The robot's two front casters hang on an axle that rocks on a 25 mm pin. The pin lies along the direction of travel, 85 mm above the ground. I need the front support for that pin.

Measure backwards from the casters' line, where the axle's hub has its middle. The hub with its shims needs the first 32 mm. A 5 mm bulkhead, with its front face at 75 mm, holds the pin's rear end. The support stands between the floor plate, whose top is 29 mm above the ground, and a bridge plate with its underside at 128. Two upright ribs tie it back to the bulkhead; their outer faces are 50 mm apart. The rocking axle leaves a gap 66 mm wide.

The casters push up on the hub with 6 kN at worst. The chassis is a steel weldment. We build 1,000 a year.

The pin overhangs, so this support carries more than the casters' load. Taking moments about the bulkhead, 6 kN × 77.5/41.5 gives 11.2 kN here.

A laser-cut plate of S355 does it: 50 wide, 99 high and 8 thick. The height fills the space between floor and bridge, so both can be welded to it. The width matches the ribs' outer faces and leaves 8 mm on each side in the axle's gap. With ribs and bulkhead it closes a box, which keeps the pin from tilting.

At 8 mm thick, the pin presses on its seat with 11,200/(25 × 8) = 56 MPa. The steel left beside the hole, 25 × 8 in all, sees the same. Welding would pull two finished holes out of line, so the 25 mm seat is reamed together with the bulkhead's once the chassis is welded.

The model, in build123d:

```python
"""Axle lug. With two ribs and the front bulkhead, it makes a box that holds the swing axle's pin.

Drawn upright in x and y, with the ground at y = 0; z runs forward from the rear face, which stands 40 behind the casters' line.
"""

from build123d import *

CLEARANCE = 25  # under the floor plate
FLOOR_T = 4
FLOOR_TOP = CLEARANCE + FLOOR_T
BRIDGE_Z = 128
CASTER_H = 105
SWING_HUB = 40
AXLE_LUG = (50, 8)
PIVOT_D = 25
UP = (Align.CENTER, Align.CENTER, Align.MIN)
SWING_Z = CASTER_H - SWING_HUB / 2


def plate_of(flat, thickness, *drilled):
    """A cut plate, with the holes that are drilled afterwards: {diameter: places}."""
    with BuildPart() as plate:
        extrude(flat, thickness, dir=(0, 0, 1))
        for holes in drilled:
            for diameter, places in holes.items():
                with Locations(*places):
                    Cylinder(diameter / 2, thickness, align=UP, mode=Mode.SUBTRACT)
    return plate.part


AXLE_SEAT = (0, SWING_Z)


def axle_lug_flat():
    with BuildSketch() as flat:
        with Locations((0, FLOOR_TOP)):
            Rectangle(AXLE_LUG[0], BRIDGE_Z - FLOOR_TOP, align=(Align.CENTER, Align.MIN))
    return flat.sketch


result = plate_of(axle_lug_flat(), AXLE_LUG[1], {PIVOT_D: [AXLE_SEAT]})
```
